Design the cutting blade for a small robotic mower. Three of them hang under a disc that turns at 2,800 rpm, and they should swing back when they meet a stone. Owners replace them, so count on 60,000 a year for new machines alone.

Each blade turns freely on a 6 mm shoulder, 72.6 mm from the disc's centre. The shoulder is 1.6 mm long, between the disc's boss above and a screw head of 10 mm below. The three together must cut a circle of 200 mm, and nothing may pass beyond it, since a fixed guard begins at 106 mm radius. The motor has only 0.2 N m to spare, and may turn either way. The grass is often wet, and the blades stay outdoors all season.

With so little torque the blade has to slice, so it is thin: 0.61 mm of stainless steel 420. That grade hardens enough to hold an edge and still resists wet grass. It is stamped, hardened, then ground.

The tip is an arc of 27.2 mm radius about the pivot. With the hole's 0.2 mm of play it reaches 72.6 + 27.2 + 0.2 = 100 mm at any swing, which is the circle asked for. The blade ends 8 mm behind the pivot's centre, which leaves 4.8 mm of steel behind the hole and makes it 35.2 mm long.

A square tip 27 mm from the pivot stays within that circle only while the blade points straight out. Swung 18° either way, it has one corner √(27² + 9²) = 28.5 mm straight out from the pivot, and with the hole's play that corner reaches 101.3 mm. It still clears the guard by 4.7 mm, but the brief lets nothing pass 100 mm.

Both long edges are ground to 20°, so it cuts whichever way the motor turns. The tip is ground to 20° too: while the blade points straight out, its corners reach only 98.9 mm, and the tip cuts the last 1.1 mm. The hole is 6.4 mm, and the blade has 1 mm of height to spare on the shoulder, so grass juice doesn't stop it from swinging.

It weighs 2.5 g and pulls outward with 17.5 N at full speed. Beside the hole about 6 mm² of steel carries that, at 3 MPa.

The model, in OpenSCAD:

```openscad
// Blade. The origin is the pivot; both long edges and the round tip cut.

$fn = 96;

BLADE_L = 35.2;
BLADE_W = 18;
BLADE_T = 0.61;
BLADE_EYE = 8;
BLADE_HOLE = 6.4;
BLADE_BEVEL = 20;

eps = 0.01;

reach = BLADE_L - BLADE_EYE;
run = BLADE_T / tan(BLADE_BEVEL);

module holes(d, places, z0, z1) {
    for (p = places)
        translate([p[0], p[1], z0 - eps])
            cylinder(d = d, h = z1 - z0 + 2 * eps);
}

module blade() {
    difference() {
        intersection() {
            translate([-BLADE_EYE, 0, 0])
                rotate([90, 0, 90])
                    linear_extrude(height = BLADE_EYE + reach + 1)
                        polygon([
                            [-BLADE_W / 2, 0],
                            [BLADE_W / 2, 0],
                            [BLADE_W / 2 - run, BLADE_T],
                            [run - BLADE_W / 2, BLADE_T]
                        ]);
            // the tip, round about the pivot, stays within the cutting circle at any swing
            cylinder(r1 = reach, r2 = reach - run, h = BLADE_T, $fn = 360);
        }
        holes(BLADE_HOLE, [[0, 0]], 0, BLADE_T);
    }
}

blade();
```
